A lid closes the front of a mains relay. It keeps fingers from live screws, yet lets electricians tighten them with the lid on, and comes off by hand or with a blade. An indicator behind it must be visible.

It rests on a housing 22.5 × 79 mm; measure from the middle of that top. M4 screws with 7 mm heads lie at x = 4.2, y = ±34, and M3.5 screws with 6 mm heads at x = -6.2, y = ±12. Lugs reach the M4 screws from the ends, over a floor 13.5 mm down, and need 6 mm of height. Where x is below -2.6 and y beyond ±17.8, the housing steps down 12.7 mm to a shoulder, open to the side and the end, over which the input wires reach the M3.5 screws.

The housing's side walls, recessed to x = ±9.9 for clips, have windows to catch in. One is 13 mm wide at y = 0 on the negative side, with its upper edge 3.4 mm down. Two are 8.2 mm wide at y = ±12 on the positive side, 9.6 mm down. Above these two, the wall is set back a further 0.5 mm down to a depth of 8.4 mm. Relays stand at 25 mm pitch; 200,000 lids are needed a year.

Clips that bend and an indicator that must shine through both point to polycarbonate, here PC V0, injection moulded in a polished tool.

The top is 1.5 mm thick. Holes of 6.8 and 6.1 mm over the screws pass a driver but no finger. Skirts at the ends hang 6.9 mm below the housing's top and leave 6.6 mm for the lugs. A finger's tip can still enter that gap when no lug fills it, so insulated lugs are needed.

At the M3.5 screws the lid as drawn misses its need. Their mouths above the shoulder are 7.2 mm wide and 12.7 mm high, wires do not fill them, and the heads begin 17.8 - 12 - 3 = 2.8 mm behind: a finger's tip reaches them past the guards at the side. The lid must get a wall across each mouth, from the guard to x = -2.8 and from y = ±18.3 to ±19.5, that hangs 7.7 mm below the housing's top. The 12.7 - 7.7 = 5 mm left under it pass the wires, but let the test finger's tip in by only about 3 mm; the screw's clamp washer, 6.6 mm square, begins 19.5 - 12 - 3.3 = 4.2 mm in.

The clips are unequal on purpose. The one on the negative side is short and hardly bends, and its barb holds 0.3 mm behind the wall. The two opposite hang 10.5 mm below the housing's top, are about 1.15 mm thick and bear on the wall from 8.4 mm down. Pushing the lid 0.3 mm towards the negative side bends them and frees the short clip's barb, at 1.5 × 1.15 × 0.3 / 8.4² = 0.7% strain.

Slots through the top over each barb let the mould form it without slides. They are 3.1 mm wide, too narrow for a finger.

CAD program (build123d, mm):

```python
"""Cover. Its top face lies at z = 0."""

from build123d import *

PLAY = 0.1
DRAFT = 0.5
WALL = 1.2
EDGE_R = 0.4
TOWER_X = -2.6
LOAD_X = 4.2
LOAD_Y = 34
LOAD_Z = 14.5
LOAD_POCKET_W = 9.9
INPUT_X = -6.2
INPUT_Y = 12
INPUT_Z = 18
COVER_L, COVER_W, COVER_T, COVER_R = 79.6, 22.5, 1.5, 0.5
SKIRT_Y, SKIRT_H, RIM_H = 42, 8.4, 2
LOAD_HOLE, INPUT_HOLE = 6.8, 6.1
GUARD_Y, GUARD_H = (18.3, 23.2), 5.3
LABEL_W, LABEL_Y, LABEL_DEEP = 11, (19.6, 26.9), 0.4
CLIP_X, CLIP_T, CLIP_SLOT = COVER_W / 2 - WALL, 1, 3.1
FRONT_CLIP_Y, FRONT_CLIP_H = 6.4, 5.8
BACK_SKIRT_Y, BACK_CLIP_Y = 1.2, (8, 16)
BACK_CLIP_H, BACK_BARB, FRONT_BARB, BARB_H = 12, 0.6, 0.45, 0.7
CLIP_ROOM = 0.5
LOAD = dict(x=LOAD_X, y=LOAD_Y, z=LOAD_Z, thread=4, pitch=0.7, t=1.2, r=1, collar=1.3, w=10.9, toe=3.9, heel=5.5,
            leg=7, pin=5, posts=(30.6, 37.8), head=(7, 2.6), length=8, plate=8.6, boxed=False)
INPUT = dict(x=INPUT_X, y=INPUT_Y, z=INPUT_Z, thread=3.5, pitch=0.6, t=1, r=0.8, collar=1.1, w=8, toe=3.3, heel=4.6,
             leg=3.4, pin=1.6, posts=(11.1, 14.1), head=(6, 2.3), length=6, plate=6.6, boxed=True)
ENDS = (-1, 1)


def drafted(x, y, z, r=0):
    """A block over the spans x and y at the height z[0], which tapers toward z[1]."""
    w, l = abs(x[1] - x[0]), abs(y[1] - y[0])
    with BuildPart() as part:
        with BuildSketch():
            RectangleRounded(w, l, r) if r else Rectangle(w, l)
        extrude(amount=abs(z[1] - z[0]))
        draft(part.faces().filter_by(Axis.Z, reverse=True), Plane.XY, DRAFT)
    return Location((sum(x) / 2, sum(y) / 2, z[0]), (0 if z[1] > z[0] else 180, 0, 0)) * part.part


def span(size, middle=0):
    return middle - size / 2, middle + size / 2


CLIPS = [(-1, span(2 * FRONT_CLIP_Y), FRONT_CLIP_H, FRONT_BARB),
         *[(1, [end * y for y in BACK_CLIP_Y], BACK_CLIP_H, BACK_BARB) for end in ENDS]]


def clip_slots():
    """The slots over the cover's barbs."""
    return [drafted((side * CLIP_X, side * (CLIP_X - CLIP_SLOT)), (min(y) - PLAY, max(y) + PLAY), (0, BARB_H - depth))
            for side, y, depth, _ in CLIPS]


edge, rim, end = COVER_W / 2, (COVER_W - PLAY) / 2, COVER_L / 2
with BuildPart() as cover:
    add(drafted(span(COVER_W), span(COVER_L), (0, -COVER_T), COVER_R))
    add(drafted((TOWER_X, edge), span(2 * SKIRT_Y), (0, -COVER_T), COVER_R))
    fillet([e for e in cover.edges() if abs(e.center().X - TOWER_X) + abs(abs(e.center().Y) - end) < PLAY], COVER_R)
    fillet(cover.faces().sort_by(Axis.Z)[-1].edges(), EDGE_R)
    # end skirt, rim over the load pocket and the shoulder, input guard, back skirt and front clip
    for x, y, depth, r in (((TOWER_X + PLAY / 2, rim), (end, SKIRT_Y - PLAY / 2), SKIRT_H, COVER_R),
                           (span(LOAD_POCKET_W - 2 * CLIP_ROOM, LOAD_X), (end - WALL, end + WALL), RIM_H, COVER_R),
                           ((-rim, TOWER_X - 2 * PLAY), (end - WALL, end - PLAY / 2), RIM_H, COVER_R),
                           ((-rim, -CLIP_X), (GUARD_Y[0], end - WALL / 2), RIM_H, 0),
                           ((-rim, -CLIP_X), GUARD_Y, GUARD_H, 0),
                           ((CLIP_X - PLAY, rim), (BACK_SKIRT_Y, BACK_CLIP_Y[1]), BACK_CLIP_H, 0),
                           ((-CLIP_X - CLIP_T, -CLIP_X), span(2 * FRONT_CLIP_Y), FRONT_CLIP_H, 0)):
        add([drafted(x, (way * y[0], way * y[1]), (-EDGE_R, -depth), r) for way in ENDS])
    for side, y, depth, barb in CLIPS:  # barbs with a lead-in
        with BuildPart() as clip:
            add(drafted((side * (CLIP_X - barb), side * (CLIP_X + barb)), y, (-EDGE_R, -depth)))
            chamfer(clip.edges().filter_by(Axis.Y).group_by(Axis.Z)[0].sort_by_distance((0, 0, 0))[0], barb)
    add(clip_slots(), mode=Mode.SUBTRACT)
    add(drafted(span(LABEL_W), LABEL_Y, (0, -LABEL_DEEP)), mode=Mode.SUBTRACT)
    for terminal, d in ((LOAD, LOAD_HOLE), (INPUT, INPUT_HOLE)):
        with Locations([(terminal["x"], way * terminal["y"]) for way in ENDS]):
            Hole(d / 2, COVER_T)

result = cover.part
```
